A robot hand's thumb needs its first segment, with the actuator that bends the thumb inside it. 100 a year, indoor use.

Datum: the root pivot; z runs to the knuckle, x to the thumb's back, y across.

- Root: a 2.5 × 24 pin, fixed in a swivel head 14.8 wide. Round the pin, bosses 7 across bring the head to 19.0.
- Knuckle at z 55: a 3 × 22 pin, fixed in the next segment. That is a fork, 15 wide outside with a 10 gap, and turns by 32 degrees.
- Actuator: 13 (x) by 11, pivoted on the swivel at x −6.5, its body up to z 43. Its rod pulls the next segment 5 mm past the knuckle, on the −x side, with up to 230 N. That force returns through this segment to the root.
- A 1.5 mm link in the middle plane hangs on a 2 mm pin at (4.5, 59.5).
- Another 1.5 mm link lies at y 7.7 to 9.2, and must not slide off its pins.

A rubber sleeve goes round the outside.

The shape is a tube round an actuator with a hinge at each end, and only a hundred are needed, so I print it in PA12. It lies flat in the powder so that the layers run along the two cheeks, which carry the 230 N.

The cheeks are 1.6 mm thick and 19.4 apart: 0.2 mm clear of the swivel on each side, and close enough to keep the side link on its pins. Between z 8 and 46 they join into a closed tube, 26.9 by 22.6 outside, which the sleeve grips.

At the pins 1.6 mm is thin. Bosses outside make it 2.3 mm at the root, where the pin then bears with 230 / (2 × 2.3 × 2.5) = 20 MPa. Bosses inside make it 3.4 mm at the knuckle.

The knuckle's head is 9.5 wide in the fork's 10, with a 3.5 slot for the middle link. Below it, from z 40, the back is solid from cheek to cheek. Both pivots are reamed 0.03 over their pins.

CAD program (CadQuery, mm):

```python
"""Thumb base."""

import cadquery as cq

FRAME_X = 9
KNUCKLE = (2, 135)  # x and z of a finger's knuckle in the hand's own frame; only the x is used here, for the back of the knuckle's head
TONGUE_W = 9.5
LINK_SLOT = 3.5
GROUND_PIN = (4.5, 4.5)
PIN = 2
ROOT_PIN = 2.5
THUMB_KNUCKLE_PIN = 3  # hardened; it runs on through the cheeks, which carry the actuator's pull down to the thumb's root
TIGHT, FREE = -0.03, 0.03  # reamed so far off a dowel pin's size: to hold it in PA12, and to turn on it
PIN_TIGHT = PIN + TIGHT
THUMB_BASE = 55
THUMB_SECTION, THUMB_INSIDE = (-15.4, 11.5, 22.6), 19.4  # from x, to x, width; width inside
ROOT_BOSS, KNUCKLE_BOSS = (7, 0.7), (5, 1.8)  # across and high: outside the thumb's cheeks at its root, and inside them at its knuckle


def corners(x0, x1, y0, y1, r=0):
    return [(x0, y0, r), (x1, y0, r), (x1, y1, r), (x0, y1, r)]


def outline(points):
    """A sketch through corners (x, y) or (x, y, radius)."""
    wire = cq.Wire.makePolygon([cq.Vector(p[0], p[1], 0) for p in points], close=True)
    sketch = cq.Sketch().face(wire)
    for x, y, r in (p for p in points if len(p) > 2 and p[2]):
        sketch = sketch.vertices(cq.selectors.NearestToPointSelector((x, y, 0))).fillet(r).reset()
    return sketch


def slab(points, start, end, plane="XY"):
    """Extrudes an outline from start to end along its plane's normal."""
    return cq.Workplane(plane).workplane(offset=start).placeSketch(outline(points)).extrude(end - start)


def pin_hole(x, z, d, width):
    """A reamed hole across the thumb, through the given width."""
    return cq.Workplane("XZ").center(x, z).circle(as_sintered(d) / 2).extrude(width / 2 + 0.2, both=True)


def as_sintered(d):
    """They come out of the powder a little small, and the reamer brings them to size."""
    return d - 0.005


CARRIER_BACK = FRAME_X - KNUCKLE[0]
KNUCKLE_HEAD = [(CARRIER_BACK, 7.1, 2.5), (2.4, 7.1, 2.5), (-3.3, 2.2, 3), (-3.3, -3.2, 3)]
CARRIER_SLOTS = (-3.6, -1.8)  # the slot's floor in z, from the knuckle; the second value is not used here
THUMB_TUBE = (8, 46)  # the closed part of the thumb's first segment
THUMB_BRIDGE = (3.6, 40)  # beyond this x and z it is solid from cheek to cheek, under the knuckle's head


def make_thumb_base():
    """A hollow segment round the bending actuator, with a slotted knuckle at its end. Its cheek keeps the side link on its pins."""
    x0, x1, wide = THUMB_SECTION
    start, end = THUMB_TUBE
    inside, (neck, bridge) = THUMB_INSIDE / 2, THUMB_BRIDGE

    cheek = slab(
        [(10, -7.5, 5), (10, 2, 4), (5.9, start), (5.9, end), (4, THUMB_BASE + 4, 3.5),
         (-4, THUMB_BASE + 4, 3.5), (-7.9, end), (-7.9, start), (-6.5, -6.5, 5.5)],
        inside, wide / 2, "XZ",
    )
    root_boss = cq.Workplane("XZ", origin=(0, -wide / 2, 0)).circle(ROOT_BOSS[0] / 2).extrude(ROOT_BOSS[1])
    knuckle_boss = cq.Workplane("XZ", origin=(0, -inside, THUMB_BASE)).circle(KNUCKLE_BOSS[0] / 2).extrude(-KNUCKLE_BOSS[1])
    cheek = cheek.union(root_boss).union(knuckle_boss)

    base = slab(corners(x0, x1, -wide / 2, wide / 2, 5.6), start, end)
    base = base.union(cheek).union(cheek.mirror("XZ"))
    base = base.cut(slab(corners(x0 + 1.5, x1 - 1.5, -inside, inside, 4), start, bridge))
    base = base.cut(slab([(x0 + 1.5, -inside, 4), (neck, -inside), (neck, inside), (x0 + 1.5, inside, 4)], bridge, end))

    head = slab(
        [(x1 - 0.5, bridge), (x1 - 0.5, end + 2, 2), (CARRIER_BACK, end + 6),
         *((x, z + THUMB_BASE, r) for x, z, r in KNUCKLE_HEAD), (neck, end + 1), (neck, bridge)],
        -TONGUE_W / 2, TONGUE_W / 2, "XZ",
    )
    base = base.union(head)
    base = base.cut(slab(corners(-15, 15, THUMB_BASE + CARRIER_SLOTS[0], THUMB_BASE + 15), -LINK_SLOT / 2, LINK_SLOT / 2, "XZ"))

    return (
        base
        .cut(pin_hole(0, 0, ROOT_PIN + FREE, wide + 2 * ROOT_BOSS[1]))
        .cut(pin_hole(0, THUMB_BASE, THUMB_KNUCKLE_PIN + FREE, wide))
        .cut(pin_hole(GROUND_PIN[0], GROUND_PIN[1] + THUMB_BASE, PIN_TIGHT, TONGUE_W))
    )


result = make_thumb_base()
```
